Each driven wheel of a small indoor robot hangs on its gear motor's own shaft, and this part holds that motor up from the floor plate, whose upper face lies 22 mm below the axle. Measured outward from the motor's face, which has a 25 mm pilot 2 mm high and four M4 threads on a 35 mm circle, the wheel hub's 20 mm boss begins at 4 mm, its 40 mm flange at 17 mm, and the tyre's inner side, 100 mm across, at 13.5 mm. The wheel may press up with 120 N, 26 mm out from the motor's face, and the motor peaks at 3 N m; 40 are made a year, and the side toward the wheel gets splashes from mopped floors.

The motor has to sit square on the plate, with its pilot centred at a set height. A bored and faced aluminium block gives that in few set-ups, where a bent bracket would spring under the overhung wheel. Bare aluminium also stands the splashes.

The block is 10 mm thick and lies on the shaft's side of the motor's face. Its 25 mm bore takes the pilot and lets the 20 mm hub boss turn inside it, which keeps the wheel close in. M4 screw heads end at 14 mm, 3 mm short of the hub's flange, and the block itself clears the tyre by 3.5 mm.

Above the axle it is rounded to 23 mm radius, and it widens to a 64 mm foot. Two M5 threads, 48 mm apart, hold it from below. The wheel's 120 N acts 26 mm from the foot's inner edge and the screws only 5 mm from it, which puts about 310 N on each. A 4 mm dowel hole between them sets its position.

CAD program (FreeCAD, mm):

```python
"""Motor block."""

import math
import FreeCAD as App
import Part
from FreeCAD import Vector

CLEAR = {3: 3.4, 4: 4.5, 5: 5.5}
PITCH = {3: 0.5, 4: 0.7, 5: 0.8}
LEAD_IN = 0.5
FLOOR = 28
WHEEL_D = 100
MOTOR_PILOT = 25
MOTOR_PCD = 35
BLOCK_T, BLOCK_W, BLOCK_R, BLOCK_FOOT, BLOCK_SCREWS = 10, 64, 23, 14, 48
BLOCK_TAP, DOWEL_D, DOWEL_DEPTH = 10, 4, 6
AXLE = WHEEL_D / 2
BLOCK_BASE = FLOOR - AXLE


def polar(r, angle):
    return r * math.cos(math.radians(angle)), r * math.sin(math.radians(angle))


def circle_of(pcd, count, start=0):
    return [polar(pcd / 2, start + k * 360 / count) for k in range(count)]


MOTOR_SCREWS = circle_of(MOTOR_PCD, 4, 45)
UP = Vector(0, 1, 0)


def blind(d, depth, core, drilled, at):
    """Tools for a tapped blind hole with its drill's point, going up from the given place."""
    return [
        Part.makeCylinder(d / 2, depth, at, UP),
        Part.makeCylinder(core / 2, drilled, at, UP),
        Part.makeCone(core / 2, 0, 0.3 * core, at + UP * drilled, UP),
    ]


def block_outline():
    """The block stands on the floor plate, with the axle at the origin and y up."""
    corner = Vector(BLOCK_W / 2, BLOCK_BASE + BLOCK_FOOT, 0)
    angle = math.atan2(corner.y, corner.x) + math.acos(BLOCK_R / corner.Length)
    touch = Vector(BLOCK_R * math.cos(angle), BLOCK_R * math.sin(angle), 0)
    touch_left = Vector(-touch.x, touch.y, 0)
    sides = Part.makePolygon([
        touch_left,
        Vector(-corner.x, corner.y, 0),
        Vector(-corner.x, BLOCK_BASE, 0),
        Vector(corner.x, BLOCK_BASE, 0),
        corner,
        touch,
    ])
    arc = Part.Arc(touch, Vector(0, BLOCK_R, 0), touch_left).toShape()
    return Part.Face(Part.Wire(sides.Edges + [arc]))


r = MOTOR_PILOT / 2
under = [Vector(x, BLOCK_BASE, BLOCK_T / 2) for x in (-BLOCK_SCREWS / 2, BLOCK_SCREWS / 2, 0)]

tools = [
    Part.makeCylinder(r, BLOCK_T),
    Part.makeCone(r + LEAD_IN, r, LEAD_IN),
]
for x, y in MOTOR_SCREWS:
    tools.append(Part.makeCylinder(CLEAR[4] / 2, BLOCK_T, Vector(x, y, 0)))
for place in under[:2]:
    tools += blind(5, BLOCK_TAP, 5 - PITCH[5], BLOCK_TAP + 3, place)
tools.append(Part.makeCylinder(DOWEL_D / 2, DOWEL_DEPTH, under[2], UP))
tools.append(Part.makeCone(DOWEL_D / 2, 0, 0.3 * DOWEL_D, under[2] + UP * DOWEL_DEPTH, UP))

block = block_outline().extrude(Vector(0, 0, BLOCK_T))
for tool in tools:
    block = block.cut(tool)

result = block.removeSplitter()
Part.show(result)
```
